- Keeps a toothed belt from walking off the end of a pulley, and sets the pulley's place along its shaft. Datum: the pulley's end face, on the axis.
- Shaft: 11 mm with two flats, 7 across; washer and pulley turn with it.
- Next stop along the shaft: 5.3 mm from the pulley's end face at one end, 5.5 at the other. The same piece serves both.
- Belt: pulley tooth tips at radius 19.3, belt's back at 21.06.
- A rubber track passes over the pulley at radius 21.1 and covers the first 2 mm beyond its face.
- Only light side thrust from the belt; 60 rpm, reversing, in pool water.
- 40,000 a year.

The track leaves very little height: the flange must stand above the pulley's teeth but stay under radius 21.1. I set it at 20.8, which covers 1.5 mm of belt above the tooth tips and clears the track by 0.3. It is 2 mm thick, so it ends where the track does.

A hub with 2 mm walls runs on to a length of 5 mm. It fills the shaft up to the next stop and leaves 0.3 or 0.5 mm, so no clip or spacer is needed. The bore follows the shaft's two flats with 0.1 mm of play, and the washer turns with the pulley instead of rubbing on it.

Acetal slides well against the belt's edge and hardly swells in water. Strong chlorine attacks it, so the cleaner must stay out of the pool during shock dosing. The piece is moulded in an open-and-shut tool, with its gate on the flange's hub side, as the belt's edge and the pulley bear on the flat face.

CAD program (CadQuery, mm):

```python
"""Pulley washer. Keeps a belt in its lane; its hub fills the shaft up to the next stop. z = 0 is the face that lies on the pulley's end."""

import cadquery as cq

LANE_W = 9.5
GROOVE_W = 5
PULLEY_SEAT_D = 11
PULLEY_FLAT = 3.5
PULLEY_HUB, WASHER_R, WASHER_T = 17, 20.8, 2  # PULLEY_HUB: half the length over both washers


def pulley_bore(wall=0):
    """The section of the output shaft's seat with its play, or of a hub round it."""
    d = PULLEY_SEAT_D + 0.1 + 2 * wall
    return cq.Sketch().circle(d / 2).rect(2 * d, 2 * (PULLEY_FLAT + 0.05 + wall), mode="i")


length = PULLEY_HUB - GROOVE_W / 2 - LANE_W
bore = cq.Workplane("XY").placeSketch(pulley_bore()).extrude(length)
washer = (
    cq.Workplane("XY")
    .circle(WASHER_R)
    .extrude(WASHER_T)
    .union(cq.Workplane("XY", origin=(0, 0, WASHER_T)).placeSketch(pulley_bore(2)).extrude(length - WASHER_T))
    .cut(bore)
)

result = washer
```
